A robot thumb rolls about its own length from -6 to 67 degrees. Its lead tears beyond -20 and 75, so the fork needs a hard stop in between, 100 a year.

Origin on the roll axis, z toward the fork, mm. You build on a drive cover 22 wide, from x = -9.3 to 27. Its face is at z = 11 up to x = 22.3 and at 10.25 beyond. M2 clearance holes run through it at (24.65, ±7.4) to threads that start at z = 6.25. Two shaft ends rise to z = 11.2 at (13.83, 3.28) and (20.17, 1.46), 1.5 mm thick.

The fork turns on a hub of 15.6 diameter that starts at z = 11.3. The fork's underside is at z = 15.35. At zero degrees its foot covers x ±9.8 and y ±13.75, with square corners. The drive pushes with up to 0.7 N m.

The stop has to reach above z = 15.35 on one side of the hub and nowhere else. I mill it in 6061-T6 as a plate with one lug.

The plate fills z = 11 to 13.75 and has a 16.2 mm hole for the hub, 0.3 mm clear all round. At the tail a foot drops 0.75 mm into the cover's step. The lug stands on one side of the tail, from x = 13.5 and y = 4.9 outward, and rises to z = 17, so it overlaps the fork by 1.65 mm. The fork's face meets its rounded corner at about 70 degrees, and the fork's corner meets its end at about -18. The shorter lever, at that end, is 10 mm, so 0.7 N m is a push of 70 N.

Both M2 screws run through the tail into the case, one of them through the lug, with their heads sunk. Two 3 mm pockets, 0.7 deep, clear the shaft ends.

The model, in build123d:

```python
"""Roll stop. Its foot lies in the step of the drive cover, and its lug stops the fork."""

import math
from collections import namedtuple
from itertools import accumulate
from build123d import *

LONG_LINK = 54
Screw = namedtuple("Screw", "d pitch head key clear recess")
M2 = Screw(2, 0.4, 3.8, 1.5, 2.2, 4)
REAM_ROOM = 0.7  # depth of the pockets over the two shaft ends
TAIL = LONG_LINK / 2
THICK = 19.6
WIDE = 27.5
STEP = 10.25
FACE = 11
PAD = WIDE / 2
FOOT = 4.7
PAD_END = TAIL - FOOT
SCREW_Y, SCREW_IN = 7.4, FOOT / 2
TAIL_SCREWS = [(TAIL - SCREW_IN, side * SCREW_Y) for side in (1, -1)]
Stage = namedtuple("Stage", "teeth leaves shift heading wheel pinion")
STAGES = [
    Stage(41, 10, 0.6, 22, (1.55, 6.05), (1.3, 6.05)),
    Stage(36, 9, 0.45, 3.5, (-0.7, 1.3), (-0.9, 6.45)),
    Stage(36, 8, 0.65, -16, (6.45, 7.65), (6.35, 7.95)),
    Stage(35, 7, 0.5, -124, (7.95, 8.95), (7.85, 9.05)),
]
MODULE = 0.3
SPANS = [Vector(MODULE * (s.teeth + s.leaves) / 2, 0).rotate(Axis.Z, s.heading) for s in STAGES]
CENTRES = [(0, 0), *((v.X, v.Y) for v in accumulate(SPANS))]
OUTPUT, THIRD, SECOND, FIRST, MOTOR = CENTRES
BUSH_D = 3
STOP_TOP = 17
END_PLATE_WIDE = 22
END_PLATE_NOSE = 9.3
LUG_START, LUG_Y = 13.5, 4.9
HUB_D = 15.6


def rounded(corners):
    """A polygon of (x, y, radius) corners."""
    with BuildSketch() as sketch:
        with BuildLine():
            Polyline([c[:2] for c in corners], close=True)
        make_face()
        for x, y, radius in corners:
            if radius:
                fillet(sketch.vertices().sort_by_distance((x, y, 0))[0], radius)
    return sketch.sketch


def oblong(x0, x1, y0, y1, r0=0, r1=None):
    """A rectangle whose corners have radius r0 at x0 and r1 at x1."""
    r1 = r0 if r1 is None else r1
    return rounded([(x0, y0, r0), (x1, y0, r1), (x1, y1, r1), (x0, y1, r0)])


def strip(x0, x1, r0=0, r1=0, wide=THICK):
    return oblong(x0, x1, -wide / 2, wide / 2, r0, r1)


def pad(sketch, z0, z1, plane=Plane.XY, mode=Mode.ADD):
    extrude(plane.offset(z0) * sketch, amount=z1 - z0, dir=plane.z_dir, mode=mode)


def holes(centres, d, mouth, end, lead_in=0, plane=Plane.XY):
    """Holes from z = mouth to z = end, with a chamfer at the mouth."""
    inward = plane.z_dir * math.copysign(1, end - mouth)
    with Locations([Plane(plane.from_local_coords((x, y, mouth)), z_dir=inward) for x, y in centres]):
        Cylinder(d / 2, abs(end - mouth), align=(Align.CENTER, Align.CENTER, Align.MIN), mode=Mode.SUBTRACT)
        if lead_in:
            Cone(d / 2 + lead_in, d / 2, lead_in, align=(Align.CENTER, Align.CENTER, Align.MIN), mode=Mode.SUBTRACT)


def screw_holes(centres, screw, mouth, seat, end, plane=Plane.XY):
    """Counterbored clearance holes; the heads bear at z = seat."""
    holes(centres, screw.clear, mouth, end, plane=plane)
    holes(centres, screw.recess, mouth, seat, plane=plane)


edge = END_PLATE_WIDE / 2
with BuildPart() as plate:
    pad(strip(-END_PLATE_NOSE, TAIL, wide=END_PLATE_WIDE), FACE, PAD)
    pad(strip(PAD_END, TAIL, wide=END_PLATE_WIDE), STEP, FACE)
    pad(rounded([(LUG_START, LUG_Y, 2), (TAIL, LUG_Y, 0), (TAIL, edge, 0), (LUG_START, edge, 0)]), PAD, STOP_TOP)
    holes([OUTPUT], HUB_D + 0.6, PAD, FACE)
    holes([SECOND, FIRST], BUSH_D, FACE, FACE + REAM_ROOM)  # clear the ends of two arbors
    screw_holes(TAIL_SCREWS, M2, STOP_TOP, PAD - M2.d, STEP)

result = plate.part
```
